The operator sets a swivelling cutter head by angle, 45 degrees to either side of upright, and reads it on this part. It is fixed to the flat iron face behind the head; 120 a year.

All radii are from the swivel axis. A toothed ring on the head turns inside 163.5 mm. The iron face ends 192 mm above the axis. A vernier travels with the head: its reading end passes at 166.4 mm radius and 2.4 mm in front of the iron face, and its twelve divisions span eleven degrees, to read five minutes. Cutting oil and chips reach the place, and it gets wiped by hand. The markings must stay legible for the life of the machine.

Oil, wiping and a long life rule out print and paint, so the scale is 304 stainless with engraved marks. One laser both engraves and cuts it.

The sheet is 1.9 mm thick, which leaves 0.5 mm under the vernier. The arc runs from 166 to 188 mm radius: 2.5 mm clear of the toothed ring and 4 mm inside the top of the iron face.

A vernier of twelve on eleven degrees needs a mark at every degree. There are 99, each 0.2 mm wide and 0.3 mm deep, about 2.9 mm apart. They start near the inner edge, where the vernier passes. Every fifth reaches 9 mm out from that edge instead of 5, for counting.

The head stops at 45 degrees, but the marks run on to 49 on each side. The vernier reaches 5.5 degrees to each side of its middle, so with marks to 45 only, ten readings a side between 41 and 45 degrees, such as 44 degrees 25 minutes, would find no mark to meet. The four added marks each side are short; they end at 171 mm radius, 2.5 mm short of the screw heads.

Without numbers, zero would look like any other fifth mark and the head could be set 5 degrees wrong. So the laser also engraves 0 in the middle and 10, 20, 30 and 40 on each side, as deep as the marks. The numbers are 5 mm high and stand 2 mm outside the long marks, which leaves 6 mm to the outer edge.

Two M4 screws, one at 49 degrees on each side, lie farther out than the short marks there, so no hole interrupts the scale. The ends are round and the cut edges are broken by 0.3 mm for the hand that wipes it.

The model, in CadQuery:

```python
"""Swivel scale, about the swivel axis: x points up, and the back lies on the iron face at z = 0."""

import math
import cadquery as cq

SHEET = 1.9
BURR = 0.3
SWIVEL_RANGE = (-45, 45)
SWIVEL_R = 165
SCALE_R, SCALE_SWEEP = (SWIVEL_R + 1, SWIVEL_R + 23), 104
SCREW_CLEARANCE = 4.5      # M4
EXTRA_MARKS = 4      # past each end of the swivel's range, for the vernier to meet
NUMBER_R, DIGIT_PITCH = SCALE_R[0] + 13.5, 4      # the numbers' middle, so that they stand 2 outside the long marks

# Outlines of squared digits, 5 high in strokes 0.5 wide: (across, up) from the digit's middle
DIGITS = {
    "0": [[(-1.5, 2.5), (1.5, 2.5), (1.5, -2.5), (-1.5, -2.5)], [(-1, 2), (1, 2), (1, -2), (-1, -2)]],
    "1": [[(-0.25, 2.5), (0.25, 2.5), (0.25, -2.5), (-0.25, -2.5)]],
    "2": [[(-1.5, 2.5), (1.5, 2.5), (1.5, -0.25), (-1, -0.25), (-1, -2), (1.5, -2),
           (1.5, -2.5), (-1.5, -2.5), (-1.5, 0.25), (1, 0.25), (1, 2), (-1.5, 2)]],
    "3": [[(-1.5, 2.5), (1.5, 2.5), (1.5, -2.5), (-1.5, -2.5), (-1.5, -2), (1, -2),
           (1, -0.25), (-1.5, -0.25), (-1.5, 0.25), (1, 0.25), (1, 2), (-1.5, 2)]],
    "4": [[(-1.5, 2.5), (-1, 2.5), (-1, 0.25), (1, 0.25), (1, 2.5), (1.5, 2.5),
           (1.5, -2.5), (1, -2.5), (1, -0.25), (-1.5, -0.25)]],
}


def sin(angle):
    return math.sin(math.radians(angle))


def cos(angle):
    return math.cos(math.radians(angle))


def polar(r, angle):
    return r * cos(angle), r * sin(angle)


def both(half):
    return -half, half


def scale_ticks(degrees, length):
    """Cutters for the marks at the given degrees of swivel."""
    r = SCALE_R[0] + 0.5 + length / 2
    places = [cq.Location(cq.Vector(*polar(r, a), 0), cq.Vector(0, 0, 1), a) for a in degrees]
    return (
        cq.Workplane("XY", origin=(0, 0, SHEET))
        .pushPoints(places)
        .rect(length, 0.2)
        .extrude(-0.3)
    )


def scale_number(angle):
    """Cutter for the number at a mark, with its top outward."""
    text = str(abs(angle))
    cutter = cq.Workplane("XY", origin=(0, 0, SHEET))
    for k, digit in enumerate(text):
        middle = (k - (len(text) - 1) / 2) * DIGIT_PITCH
        for outline in DIGITS[digit]:
            cutter = cutter.polyline([(NUMBER_R + up, -middle - across) for across, up in outline]).close()
    return cutter.extrude(-0.3).rotate((0, 0, 0), (0, 0, 1), angle)


mid_r = sum(SCALE_R) / 2
end_r = (SCALE_R[1] - SCALE_R[0]) / 2
end_angle = SCALE_SWEEP / 2 - 3

# The middles of the round ends
x, y = polar(mid_r, end_angle)
tip_x, tip_y = x - end_r * sin(end_angle), y + end_r * cos(end_angle)

part = (
    cq.Workplane("XY")
    .moveTo(*polar(SCALE_R[1], -end_angle))
    .threePointArc((SCALE_R[1], 0), polar(SCALE_R[1], end_angle))
    .threePointArc((tip_x, tip_y), polar(SCALE_R[0], end_angle))
    .threePointArc((SCALE_R[0], 0), polar(SCALE_R[0], -end_angle))
    .threePointArc((tip_x, -tip_y), polar(SCALE_R[1], -end_angle))
    .close()
    .extrude(SHEET)
    .faces("|Z")
    .edges()
    .chamfer(BURR)
)

part = (
    part.faces(">Z")
    .workplane(origin=(0, 0, SHEET))
    .pushPoints([polar(mid_r, a) for a in both(end_angle)])
    .hole(SCREW_CLEARANCE)
)

# A mark for each degree of swivel, and the extra ones at both ends; every fifth is long
degrees = range(SWIVEL_RANGE[0] - EXTRA_MARKS, SWIVEL_RANGE[1] + EXTRA_MARKS + 1)
part = part.cut(scale_ticks([a for a in degrees if a % 5 == 0], 8.5))
part = part.cut(scale_ticks([a for a in degrees if a % 5], 4.5))

# A number at every tenth degree, counted from zero to both sides
for angle in range(-40, 41, 10):
    part = part.cut(scale_number(angle))

result = part
```
